- Closes the cell's bay in the back of a toy robot. 100,000 a year.
- Datum: the lower of two screw holes in the recess floor. The upper is 26.9 mm above it. Both take 2.2 mm thread-forming screws, and their thread starts 3.8 mm below the outer face.
- Recess: 1.6 mm deep. Its sides are 22.6 mm either side of the datum, from 2.8 below to 24.8 above. The lower edge is at 3.8 below, with 1 mm corner bevels. On top, a tongue narrows from 16 to 8 mm wide at 29.9 above.
- The outer face must lie flush.
- Behind it, a 6 mm pouch cell leaves 1.4 mm for a 2 mm foam pad, which the door keeps squeezed.
- Toy rules: opens only with a tool, and the screws must stay with the door.
- Opened by parents, indoors.

The recess fixes outline and thickness, so the work is in the fit and the screws. I mould a flat 1.6 mm ABS plate with about 0.15 mm of gap all round and 1 degree of draft toward its inner face.

The screws must not get lost. I choose countersunk screws with a 1.6 mm neck under the head and give the door 1.8 mm holes. The 2.2 mm thread is driven through once and can't fall back out, while the neck turns freely. The tight part of the hole is only 0.4 mm long. Above it a cone takes the 3.8 mm head flush with the face.

The recess holds the plate on all sides, so a thumb can't slide it out. The screws have to lift it, and as drawn they can come out of it instead. They are 8 mm long and sit 4.2 mm deep in their thread. After 2.2 mm of rise their own thread meets the back of the plate, with 2 mm still to unscrew. There it can find the groove that it formed on its way in and wind out of the door, so it isn't sure that the screws stay. The neck and the clear mouth of the bosses must both end 5 mm below the outer face, not 3.8. Then the 3 mm of thread is out of its boss before it meets the plate, which takes 3.4 mm, and the raised heads serve to pull the plate up. Three grooves, 10 mm long and 0.4 mm deep, give a thumb grip and leave 1.2 mm of wall beneath them.

The model, in OpenSCAD:

```openscad
// Battery door. The datum, its lower screw, is at X = 0, Y = 206.7; Y points up, and Z outward from the inner face.

$fn = 96;
eps = 0.01;

DRAFT = 1.0;  // edge of the plate
SUNK_HEAD = [3.8, 0.2];  // countersunk small screws of the doors: head, its rim
CAPTIVE = [8, 1.6, 3.8, 1.8];  // their length, their neck and where it ends, and the door's hole, which the thread passes only when it is turned
CELL_BAY = [-21.3, 209.7, 21.3, 230.3];
DOOR = [[21.6, 202.9], [22.6, 203.9], [22.6, 231.5], [8, 231.5], [4, 236.6]];  // right half
DOOR_T = 1.6;
DOOR_SCREWS = [[0, 206.7], [0, 233.6]];

middle = (CELL_BAY[1] + CELL_BAY[3]) / 2;

r = CAPTIVE[3] / 2;
head = SUNK_HEAD[0];
rim = DOOR_T - SUNK_HEAD[1];

// A symmetric convex outline from its right half.
module paired(points) {
    hull()
        for (side = [0, 1])
            mirror([side, 0])
                polygon(concat(points, [[0, points[0][1]]]));
}

// A convex plate with its true size at the outer face, narrowing by its draft towards z = 0.
module prism(points, grow = 0) {
    hull() {
        linear_extrude(eps)
            offset(delta = grow - DOOR_T * tan(DRAFT))
                paired(points);
        translate([0, 0, DOOR_T - eps])
            linear_extrude(eps)
                offset(delta = grow)
                    paired(points);
    }
}

// A round-ended slot along Y.
module slot(spot, length, width, z0, z1) {
    translate([spot[0], spot[1], z0])
        linear_extrude(z1 - z0)
            hull()
                for (side = [-1, 1])
                    translate([0, side * (length - width) / 2])
                        circle(d = width);
}

module screw_hole() {
    rotate_extrude()
        polygon([
            [0, -1], [r, -1], [r, rim + r - head / 2],
            [head / 2 + 0.1, rim + 0.1], [head / 2 + 0.1, 3], [0, 3]
        ]);
}

difference() {
    union() {
        prism([DOOR[0], DOOR[1], DOOR[2]], grow = -0.12);
        // the tab, its flanks carried on down into the plate
        prism([2 * DOOR[3] - DOOR[4], DOOR[4]], grow = -0.12);
    }
    for (p = DOOR_SCREWS)
        translate(p)
            screw_hole();
    for (x = [-3, 0, 3])
        slot([x, middle], 10, 1.4, DOOR_T - 0.4, DOOR_T + 1);  // thumb grip
}
```
